On top of each propeller of our drone goes a clamping plate. Four M3 cap screws, heads 5.5 mm across, press it down on a carbon hub and run on into the motor below.

From the rotor axis: the hub is 56 x 38 mm and 23.5 mm high, and the screws stand on a 23 mm circle at 0, 90, 180 and 270 degrees. Beside the hub stand four guide posts, 7 mm across, at x = ±12, y = ±22.7 mm. They rise 25 mm from the face on which the hub lies, so they stand 1.5 mm proud of it, and must not carry any clamping force. The propeller pulls up with 70 N and is driven with 2.7 N m at 3,200 rpm. The plate is taken off in the field whenever a propeller is changed. Yearly need: 720.

Small screw heads would dig into a carbon hub, so a plate has to spread them. I take a 68 mm disc of 2 mm 6061, which covers the hub to its corners.

The guide posts end 1.5 mm above the hub. If the plate lay on them, the propeller would be loose. So the posts pass through holes of 7.4 mm, with 0.2 mm of play all round, and end 0.5 mm below the plate's top. All the clamping force goes into the hub, and the posts still line the plate up with the screw holes.

The four screw holes are 3.4 mm. Five further windows, three of 12 mm in a row and two of 7 mm between the posts, save weight and lie symmetrically, so they don't upset the balance.

Every feature goes straight through, so laser cutting gives the whole shape. Tumbling takes off the burrs before anodising.

The model, in build123d:

```python
"""Hub cap."""

from build123d import *

CLEAR = {3: 3.4, 4: 4.5, 6: 6.4, 8: 8.5}
HUB_PCD = 23
HUB_D = 68
CAP_T = 2
HUB_W = 38
HUB_POST_D = 7
HUB_POST_X = 12
HUB_POST_PLAY = 0.2
HUB_POST_Y = (HUB_W + HUB_POST_D) / 2 + HUB_POST_PLAY
HUB_WINDOW_X, HUB_WINDOW_D, CAP_WINDOW_D = 23, 12, 7


def polar(azimuth, radius, across=0, z=0):
    """A point so far out along an azimuth, and so far to its left."""
    return Vector(radius, across, z).rotate(Axis.Z, azimuth)


def corners(half_x, half_y=None):
    return [(i * half_x, j * (half_y or half_x)) for i, j in ((1, 1), (-1, 1), (-1, -1), (1, -1))]


HUB_BOLTS = [polar(90 * k, HUB_PCD / 2) for k in range(4)]

with BuildPart() as cap:
    with BuildSketch():
        Circle(HUB_D / 2)
        with Locations((0, 0), (HUB_WINDOW_X, 0), (-HUB_WINDOW_X, 0)):
            Circle(HUB_WINDOW_D / 2, mode=Mode.SUBTRACT)
        with Locations((0, HUB_POST_Y), (0, -HUB_POST_Y)):
            Circle(CAP_WINDOW_D / 2, mode=Mode.SUBTRACT)
        with Locations(*corners(HUB_POST_X, HUB_POST_Y)):
            Circle(HUB_POST_D / 2 + HUB_POST_PLAY, mode=Mode.SUBTRACT)
        with Locations(*HUB_BOLTS):
            Circle(CLEAR[3] / 2, mode=Mode.SUBTRACT)
    extrude(amount=CAP_T)

result = cap.part
```
